The controller of a vacuum drying oven reads a Pt100 probe that must sense inside the chamber yet be changed without opening the vacuum. This part houses it in the back wall. Distances are from the wall's outer face.
- Wall: 3 mm 316L with a 14.2 mm hole.
- Probe: 6 mm across, 44 mm long below a collar 10 mm across and 1.5 mm thick. A union nut, M12 × 1, engages 5.5 mm and holds the collar down.
- The probe's tip belongs 28 mm in from the outer face.
- Trays slide right up to the wall. Between one tray's lip and the next tray's floor there are 17 mm, centred on the hole.
- Vacuum on the chamber side, air on the probe's side, up to 250 °C.
- Water and solvent vapour in the chamber.
- 800 a year.

A closed finger keeps the probe in air while its tip sits in the chamber, so a new probe never touches the seal. I turn it in one piece from 316L, weld it into the wall and passivate it.

The finger is 10 mm across and passes between the trays with 3.5 mm to spare above and below. It reaches 30 mm into the chamber. The bore is 6.1 mm, so only 0.05 mm of air lies round the probe to slow its reading, and the finger's wall is still 1.95 mm.

The mouth stands 16 mm outside the wall, which puts the tip of the 44 mm probe at 28 mm. The bore goes 0.5 mm deeper. The collar therefore seats on the mouth before the tip can strike the bottom.

A 14 mm spigot fills the hole in the wall and an 18 mm collar stops against it. Beyond a thread relief, the 12 mm neck gives the nut more than its 5.5 mm of engagement.

The model, in CadQuery:

```python
"""Sensor well. A closed finger through the back wall; the Pt100 lies in its tip, inside the chamber."""

import math
import cadquery as cq

EDGE = 0.5
WALL = 3
STUB_D = 18
STUB_SPIGOT_D = 14
WELL_D = 10
WELL_IN = 30
WELL_OUT = 16
WELL_COLLAR = 6
WELL_THREAD = (12, 1)
WELL_RELIEF = (0.8, 2.5)
PROBE_D = 6
PROBE_L = 44
PROBE_PLAY = 0.1


def turned(*points):
    """The half section (r, z) of a round piece."""
    return cq.Workplane("XZ").polyline(points).close()


bore, tip, floor = (PROBE_D + PROBE_PLAY) / 2, -WALL - WELL_IN, WELL_OUT - PROBE_L - EDGE
crest, (deep, wide) = WELL_THREAD[0] / 2, WELL_RELIEF
finger = [
    (0, tip),
    (WELL_D / 2 - 1, tip),
    (WELL_D / 2, tip + 1),
    (WELL_D / 2, -WALL),
    (STUB_SPIGOT_D / 2, -WALL),
    (STUB_SPIGOT_D / 2, 0),
    (STUB_D / 2, 0),
    (STUB_D / 2, WELL_COLLAR),
]
neck = [
    (crest - deep, WELL_COLLAR),
    (crest - deep, WELL_COLLAR + wide),
    (crest, WELL_COLLAR + wide + deep),
    (crest, WELL_OUT - deep),
    (crest - deep, WELL_OUT),
]
pocket = [(bore, WELL_OUT), (bore, floor), (0, floor - bore * math.tan(math.radians(20)))]

result = turned(*finger, *neck, *pocket).revolve(360, (0, 0, 0), (0, 1, 0))
```
